A toy robot's wheel is held by a spring against a toothed disc on its axle. When a child forces the wheel, it lifts and ratchets. This part closes the axle's end and backs up the spring.

Datum: the axle's end, distances inward.
- Axle: steel, 2.5 mm, knurled at this end, which has a 0.3 mm chamfer.
- Spring: 9 mm outside, 7.4 mm inside, rests on the wheel at 8.5 mm and must be 7 mm long when fitted. It then pushes with 14 N, rising 2.4 N per millimetre.
- Wheel hub: 6 mm across, ends at 5.8 mm, and moves 0.7 mm outward when it ratchets.
- It turns with the axle at 105 rpm and must never creep off.
- The spring's length sets the slipping torque, so the position must repeat without measuring.
- 100,000 needed yearly.

The steady push is 14 N, and 14 + 0.7 x 2.4 = 15.7 N at full lift. A press fit should carry that, though acetal relaxes and its hold over the years is to be tested. So there is no thread, clip or groove in the axle: one acetal moulding, bored 2.42 mm, grips the knurled 2.5 mm end with 0.08 mm of interference over 4.0 mm: the bore is 4.6 mm deep, less its 0.3 mm lead-in and the axle's 0.3 mm chamfer.

Position comes from a blind bore. The part is pressed on until its floor, 1.2 mm thick, meets the axle's end. The flange's inner face then lies 1.5 mm in, which leaves the spring exactly 7 mm.

The flange is 10.5 mm across, wider than the 9 mm spring, and 1.5 mm thick. The hub inside the spring is 6 mm, so it centres the coil loosely without rubbing. It stops 1.2 mm short of the wheel's hub; the wheel lifts by 0.7 mm, so 0.5 mm remains and the ratchet is never blocked.

CAD program (build123d, mm):

```python
"""Spring retainer."""

import math
from functools import cache
from build123d import *

DRAFT = 0.75
WHEEL_W = 8
AXLE_D = 2.5
HUB_D = 6
WEB_TO = 5.3
SPRING_FITTED = 7
RETAINER_FROM, RETAINER_D, RETAINER_TO = WHEEL_W + 1.2, 10.5, WEB_TO + SPRING_FITTED + 1.5
HUB_FLOOR = 1.2
PRESS = 0.08  # interference of hubs on knurled steel


def slope(angle):
    return math.tan(math.radians(angle))


class Boss(BasePartObject):
    """Round, d across at z = 0, growing by the draft over its length (shrinking, if the draft is negative)."""

    def __init__(self, d, length, draft=DRAFT, mode=Mode.ADD):
        super().__init__(Solid.make_cone(d / 2, d / 2 + length * slope(draft), length), mode=mode)


class Pin(BasePartObject):
    """Round and straight, from z = 0."""

    def __init__(self, d, length, mode=Mode.ADD):
        super().__init__(Solid.make_cylinder(d / 2, length), mode=mode)


def under(z=0, x=0, y=0):
    """A place whose z points down."""
    return Pos(x, y, z) * Rot(180, 0, 0)


def bore(d, length):
    """A moulded bore with a lead-in at its lower mouth."""
    return Solid.make_cylinder(d / 2, length) + Solid.make_cone(d / 2 + 0.3, d / 2, 0.3)


@cache
def make_spring_retainer():
    """z runs outward along the axle, from the inner face of the wheel's rim. The axle's end, the brief's datum, lies at z = RETAINER_TO = 13.8."""
    with BuildPart() as retainer:
        with Locations(under(RETAINER_TO)):
            Pin(RETAINER_D, RETAINER_TO - WEB_TO - SPRING_FITTED)
            Boss(HUB_D, RETAINER_TO - RETAINER_FROM, -DRAFT)
        with Locations((0, 0, RETAINER_TO)):
            Boss(HUB_D, HUB_FLOOR, -DRAFT)
        with Locations((0, 0, RETAINER_FROM)):
            add(bore(AXLE_D - PRESS, RETAINER_TO - RETAINER_FROM), mode=Mode.SUBTRACT)
    return retainer.part


result = make_spring_retainer()
```
